The nose of a 650 g racing drone's bottom plate often meets gates and ground. It needs protection.

Datum: midway between two M3 screws, on the plate's underside; x forward.
- The screws are at y ±15.25 and enter from below. Their heads are 5.7 mm across and 1.65 mm high, and should not stand out. They can clamp up to 2 mm of the part.
- The plate is 3 mm thick and 38 mm wide. Its front edge is at x 3.75, with corners of 3.75 mm radius and a shallow recess in the middle, 2.2 mm deep and about 8 to 10 mm wide.
- Three lengthwise slots in the plate, at y 0 and ±6.3, end at x -4 and stay open.
- The ground is 16 mm below the plate.
- Exposed to sun and grit. 3,000 a year.

A shoe that wraps the plate's end protects both its edge and its underside, and two screws that are there anyway can hold it. TPU takes repeated knocks, and 3,000 a year justify a two-plate injection mould.

The floor is 3.6 mm thick. The screw heads sink 1.8 mm into it, which hides their 1.65 mm and leaves 1.8 mm of TPU under clamp. The wall is thickest where the hit comes: about 4 mm ahead of the plate beside the recess, and 1.6 mm at the sides. A lug on the inside fills the recess. The rim rises 0.4 mm above the plate's upper face, so that its edge is covered.

The shoe ends 6 mm behind the screws. A notch 18 mm wide in that end keeps the three slots open. Outer and inner walls have 1° of draft, and the end face leans 4° where the mould halves meet.

CAD program (CadQuery, mm):

```python
"""Front bumper. The origin is not the brief's datum: here the two screws are at x = 71, and the plate's underside is at z = 3.6."""

import cadquery as cq
from math import atan2, copysign, cos, radians, sin, tan

BASE_T = 3
STACK = 30.5
HALF = STACK / 2
END_X = 71
DECK_X, DECK_Y = 74.75, 19
HEAD_ROOM = 6.4
FIT, CORED_HOLE = 0.25, 3.4  # mouldings on carbon edges and round M3 screws
DRAFT = 1
SHUT_OFF = 4
BUMPER_FLOOR, BUMPER_SEAT, BUMPER_X, BUMPER_Y, BUMPER_EDGE = 3.6, 1.8, 65, 20.8, 0.7


def outline(corners, grow=0, z=0):
    """A polygon of corners (x, y) or (x, y, radius), grown outward by `grow`."""
    points = [cq.Vector(c[0], c[1]) for c in corners]
    sense = copysign(1, sum(a.cross(b).z for a, b in zip(points, points[1:] + points[:1])))
    wire = cq.Workplane("XY", origin=(0, 0, z))
    for i, (before, point, after, corner) in enumerate(
        zip(points[-1:] + points, points, points[1:] + points[:1], corners)
    ):
        way_in, way_out = (point - before).normalized(), (after - point).normalized()
        turn = atan2(way_in.cross(way_out).z, way_in.dot(way_out))
        along = (way_in + way_out).normalized()
        left = cq.Vector(-along.y, along.x)
        point = point - left * (sense * grow / cos(turn / 2))
        radius = max(corner[2] + grow * sense * copysign(1, turn), 0.4) if len(corner) > 2 else 0
        reach = radius * abs(tan(turn / 2))
        start, end = point - way_in * reach, point + way_out * reach
        middle = point + left * copysign(radius / cos(turn / 2) - radius, turn)
        wire = wire.lineTo(start.x, start.y) if i else wire.moveTo(start.x, start.y)
        if radius:
            wire = wire.threePointArc((middle.x, middle.y), (end.x, end.y))
    return wire.close().val()


def flipped(corners):
    """The mirror image across the x axis, in the order that continues the outline."""
    return [(x, -y, *r) for x, y, *r in reversed(corners) if y]


def both_sides(corners):
    return corners + flipped(corners)


NOSE = [(DECK_X - 2.2, 4, 1.2), (DECK_X, 5.2, 1.2), (DECK_X, DECK_Y, 3.75)]


def drafted(corners, small, large, grow=0, angle=DRAFT):
    """A prism between two heights. At the height `small` it has the outline of `corners`; toward `large` it widens by `angle`."""
    wires = [outline(corners, grow + abs(z - small) * tan(radians(angle)), z) for z in (small, large)]
    return cq.Workplane(obj=cq.Solid.makeLoft(wires, True))


def open_end(x):
    """The plane in which a shoe ends. It leans, because core and cavity meet there"""
    return cq.Plane((x, 0, 0), (0, 1, 0), (cos(radians(SHUT_OFF)), 0, sin(radians(SHUT_OFF))))


BUMPER_PLAN = both_sides([(79.8, 0, 70), (76.8, BUMPER_Y, 5.5), (BUMPER_X - 5, BUMPER_Y)])
FRONT_SHOE = (NOSE, BUMPER_FLOOR + BASE_T + 0.4)


def bumper(plate_end, high):
    """A shoe for one end of the bottom plate."""
    plate = drafted(both_sides(plate_end + [(BUMPER_X - 5, DECK_Y)]), BUMPER_FLOOR, high, FIT - 0.1)
    kept = cq.Workplane(open_end(BUMPER_X)).rect(60, 60).extrude(20)
    notch = cq.Workplane("XY").center(BUMPER_X, 0).rect(5, 18).extrude(high).edges("|Z").fillet(2)
    underside = cq.Workplane(cq.Plane((0, 0, 0), (1, 0, 0), (0, 0, -1)))
    return (
        drafted(BUMPER_PLAN, 0, high, -0.1)
        .edges(">Z")
        .chamfer(BUMPER_EDGE)
        .edges("<Z")
        .chamfer(0.5)
        .cut(plate)
        .intersect(kept)
        .cut(notch)
        .copyWorkplane(underside)
        .pushPoints([(END_X, HALF), (END_X, -HALF)])
        .cboreHole(CORED_HOLE, HEAD_ROOM, BUMPER_FLOOR - BUMPER_SEAT)
    )


result = bumper(*FRONT_SHOE)
```
